Two fingers draw this sleeve back to free a fibre-optic plug from its port; released, it locks the plug again. Distances: from the plug's tip, sleeve at rest.

- It slides on a body 9.54 x 5.2 mm, corners 0.8 mm, which ends at 23 mm. It goes on from the rear.
- The body's key ends at 7.3 mm.
- The port's arms sit in a neck ending at 9.8 mm. Locked, they need a space 10.95 x 3.1 mm with flat sides; each may push outward with 25 N. Released, the neck must be clear.
- Channels of 1.4 mm in the body, 4.92 mm either side of the axis, start at 10.6 mm. Springs 1.25 mm across lie in them from 11.4 mm back, giving 3.5 to 6.7 N together.
- A flange 6.6 mm across, at 26.8 mm, ends the stroke.
- Outside limit 12.4 x 7.7 mm.
- The key's side must be told by touch. V-0 plastic; 400,000 a year.

To clear the neck, the front edge must travel from 7.4 mm to beyond 9.8 mm. I give it 2.8 mm, which puts the rear edge at 24 mm, that far ahead of the flange.

The section is a 12.3 mm circle with flats 7.2 mm apart, which puts the most wall outside the springs. Even so, the wall thins to about 0.4 mm there. A collar of 12.35 x 7.65 mm gives the fingers something to pull. Shallow grooves form ribs on three sides, and the key's side stays smooth.

Inside, two pockets 10.95 mm across hold the arms in, with a short lead-in. Two round lugs, 0.8 mm long, run in the body's channels: the springs push on their backs, and the channels' front ends stop them. No snap is needed.

It is moulded in V-0 glass-filled PBT. Two cores meet at the lugs, so the bore drafts both ways, but its narrow sides stay parallel to keep the sleeve from leaning.

The part in FreeCAD (millimetres):

```python
"""Pull sleeve."""

import math

import FreeCAD as App
import Part
from FreeCAD import Vector

DRAFT = 0.5
PLAY = 0.1
BEVEL = 0.3
NOSE_CORNER = 0.8
NECK_W = 8.44
RIDGE_W = 9.54
BODY_H, HOUSING_L = 5.2, 23
SLEEVE_AT, SLEEVE_END, SLEEVE_D, SLEEVE_H, SLEEVE_CORNER = 7.4, 24, 12.3, 7.2, 0.8
GROOVES, GROOVE_AT, GROOVE_PITCH, GROOVE_W, GROOVE_DEEP, GROOVE_SIDE = 4, 9, 2.5, 0.8, 0.2, 0.1
COLLAR_AT, COLLAR_D, COLLAR_H, COLLAR_R = 20.2, 12.35, 7.65, 10.5
POCKET_W, POCKET_H, POCKET_END = 10.95, 3.1, 9.9
LUG_AT = 10.6
LUG_END = 11.4
LUG_D = 1.2
SIDE_BORE = 1.4
SIDE_X = (NECK_W + SIDE_BORE) / 2


def barrel(d, h, start, end):
    """A length of the sleeve, chamfered at its front: a circle with two flats."""
    x = math.sqrt(d**2 - h**2) / 2
    a, b = Vector(x, -h / 2, start), Vector(x, h / 2, start)
    c, e = Vector(-x, h / 2, start), Vector(-x, -h / 2, start)
    outline = Part.Wire([
        Part.Arc(a, Vector(d / 2, 0, start), b).toShape(),
        Part.LineSegment(b, c).toShape(),
        Part.Arc(c, Vector(-d / 2, 0, start), e).toShape(),
        Part.LineSegment(e, a).toShape(),
    ])
    solid = Part.Face(outline).extrude(Vector(0, 0, end - start))
    upright = [edge for edge in solid.Edges if abs(edge.Vertexes[0].Z - edge.Vertexes[-1].Z) > PLAY]
    solid = solid.makeFillet(SLEEVE_CORNER, upright)
    front = [edge for edge in solid.Edges if max(v.Z for v in edge.Vertexes) < start + PLAY]
    return solid.makeChamfer(PLAY, front)


def body(h, play, z):
    """The housing's section, which is no wider than the catch ridges."""
    w, h = RIDGE_W - 2 * NOSE_CORNER, h - 2 * NOSE_CORNER
    core = Part.makePlane(w, h, Vector(-w / 2, -h / 2, z))
    return core.makeOffset2D(NOSE_CORNER + play).Faces[0].OuterWire


def round_back():
    """The plan of the sleeve: the side walls end square, roof and floor in an arc, whose flat meets the rear stop."""
    arc = Part.makeCylinder(
        COLLAR_R, 2 * COLLAR_H, Vector(0, -COLLAR_H, SLEEVE_END + PLAY - COLLAR_R), Vector(0, 1, 0)
    )
    return arc.fuse(Part.makeBox(2 * SLEEVE_D, 2 * COLLAR_H, HOUSING_L, Vector(-SLEEVE_D, -COLLAR_H, 0)))


def sleeve_room():
    """Inside the sleeve: a bore round the housing's body, drafted both ways from the lugs."""
    # The bore and the spring grooves run out past the sleeve's ends
    spread = SLEEVE_END * math.tan(math.radians(DRAFT))
    room = Part.makeLoft([
        body(BODY_H, PLAY + spread, LUG_END - SLEEVE_END),
        body(BODY_H, PLAY, LUG_END),
        body(BODY_H, PLAY + spread, LUG_END + SLEEVE_END),
    ], True, True)
    # Its narrow side lands stay parallel, so that the sleeve can't lean on the springs
    land_w = RIDGE_W + 2 * PLAY
    room = room.common(
        Part.makeBox(land_w, COLLAR_H, 4 * SLEEVE_END, Vector(-land_w / 2, -COLLAR_H / 2, -2 * SLEEVE_END))
    )
    # Flat-sided pockets, with a lead-in, lock the port's latch arms in the necks
    points = [Vector(x, POCKET_H / 2, z) for x, z in [
        (-POCKET_W / 2 - PLAY, SLEEVE_AT),
        (POCKET_W / 2 + PLAY, SLEEVE_AT),
        (POCKET_W / 2, SLEEVE_AT + BEVEL),
        (POCKET_W / 2, POCKET_END),
        (-POCKET_W / 2, POCKET_END),
        (-POCKET_W / 2, SLEEVE_AT + BEVEL),
    ]]
    pockets = Part.Face(Part.makePolygon(points + points[:1])).extrude(Vector(0, -POCKET_H, 0))
    # Round lugs run in the housing's channels and back the springs' whole end coils; grooves take the springs
    lugs = [
        Part.makeCylinder(LUG_D / 2, LUG_END - LUG_AT, Vector(side * (SIDE_X + PLAY / 2), 0, LUG_AT))
        for side in (-1, 1)
    ]
    spring_r = (SIDE_BORE - PLAY) / 2
    springs = [
        Part.makeCone(spring_r, spring_r + spread, SLEEVE_END, Vector(side * SIDE_X, 0, LUG_END))
        for side in (-1, 1)
    ]
    return room.fuse(pockets).cut(lugs).fuse(springs)


def grooves(face, deep, count=GROOVES):
    """The section of the grooves between the sleeve's ribs and ahead of its collar, in a face this far from the axis."""
    section = []
    for z in [GROOVE_AT + i * GROOVE_PITCH for i in range(count)] + [COLLAR_AT - PLAY]:
        points = [Vector(0, y, z + dz) for y, dz in [
            (-face - PLAY, -GROOVE_W / 2),
            (-face, -GROOVE_W / 2),
            (-face + deep, -GROOVE_W / 2 + deep),
            (-face + deep, GROOVE_W / 2 - deep),
            (-face, GROOVE_W / 2),
            (-face - PLAY, GROOVE_W / 2),
        ]]
        section.append(Part.Face(Part.makePolygon(points + points[:1])))
    return section


sleeve = barrel(SLEEVE_D, SLEEVE_H, SLEEVE_AT, COLLAR_AT)
# Grip ribs run round three sides; the key's side is smooth
start, across = Vector(-SLEEVE_D, 0, 0), Vector(2 * SLEEVE_D, 0, 0)
sides = [f.revolve(Vector(0, 0, 0), Vector(0, 0, 1), 360) for f in grooves(SLEEVE_D / 2, GROOVE_SIDE)]
floor = [f.translated(start).extrude(across) for f in grooves(SLEEVE_H / 2, GROOVE_DEEP)]
roof = [
    f.translated(start).extrude(across).mirror(Vector(0, 0, 0), Vector(0, 1, 0))
    for f in grooves(SLEEVE_H / 2, GROOVE_DEEP, 0)
]
sleeve = sleeve.cut(sides).cut(floor).cut(roof).removeSplitter()
# Raised collar with a round back
sleeve = (
    sleeve
    .fuse(barrel(COLLAR_D, COLLAR_H, COLLAR_AT, SLEEVE_END))
    .common(round_back())
    .cut(sleeve_room())
    .removeSplitter()
)

result = sleeve
Part.show(result)
```
